A model aeroplane's belly is covered with polyester film 0.025 mm thick. A keel 3 mm thick passes through the film on the centre line, from 38 mm ahead of a former's front face to 6.75 mm behind that face, and is pushed in from below after the film is on. The former is 1.5 mm thick and notched for the keel. The film's cut edge round the keel needs something firm to stick to, flush with the belly, or it will tear from there. Landing loads go through the keel into other parts. Three a year.

The film needs a narrow border on all four sides of the keel. That makes a flat, closed frame, laser-cut from 1.5 mm plywood, 38 + 6.75 + 2 x 4 = 52.75 mm long and about 11 mm wide.

Its slot is 3.16 mm wide, so the 3 mm keel slides in with 0.16 mm of play and is guided while the glue sets. The two arms are 4 mm wide. That is enough to iron the film down, and since the sill carries no landing load, more would only be weight. The arms pass under the former and are glued to it there.

A U that ended at the former's front face would leave the film's edge without support behind the former, where the keel runs on for 6.75 - 1.5 = 5.25 mm. So the frame runs on and closes behind the keel. To let it lie flush with the belly, the former's designer is asked for a recess in the former's lower edge, on the centre line, 11.3 mm wide and 1.6 mm deep. The keel's own notch is deeper, so the former's narrowest section stays as it is. The sill is glued in from below before the film goes on.

CAD program (CadQuery, mm):

```python
"""Nose sill. Flush with the belly round the nose keel, for the film's edge."""

import cadquery as cq

PLY = 1.5
THICK_PLY = 3
PLAY = 0.16
FORMERS = {"Nose": 190, "Main": 358, "Bay": 504}  # front faces
BRACE = 4
NOSE_KEEL_X = 152
NOSE_KEEL_END = 196.75  # behind the nose former

length = NOSE_KEEL_END - NOSE_KEEL_X
width = THICK_PLY + PLAY
middle = (NOSE_KEEL_X + NOSE_KEEL_END) / 2 - FORMERS["Nose"]

# passes under the former, in a recess in its lower edge
sill = (
    cq.Workplane("XY", origin=(middle, 0, 0))
    .rect(length + 2 * BRACE, width + 2 * BRACE)
    .rect(length + 2 * PLAY, width)
    .extrude(PLY)
)

result = sill
```
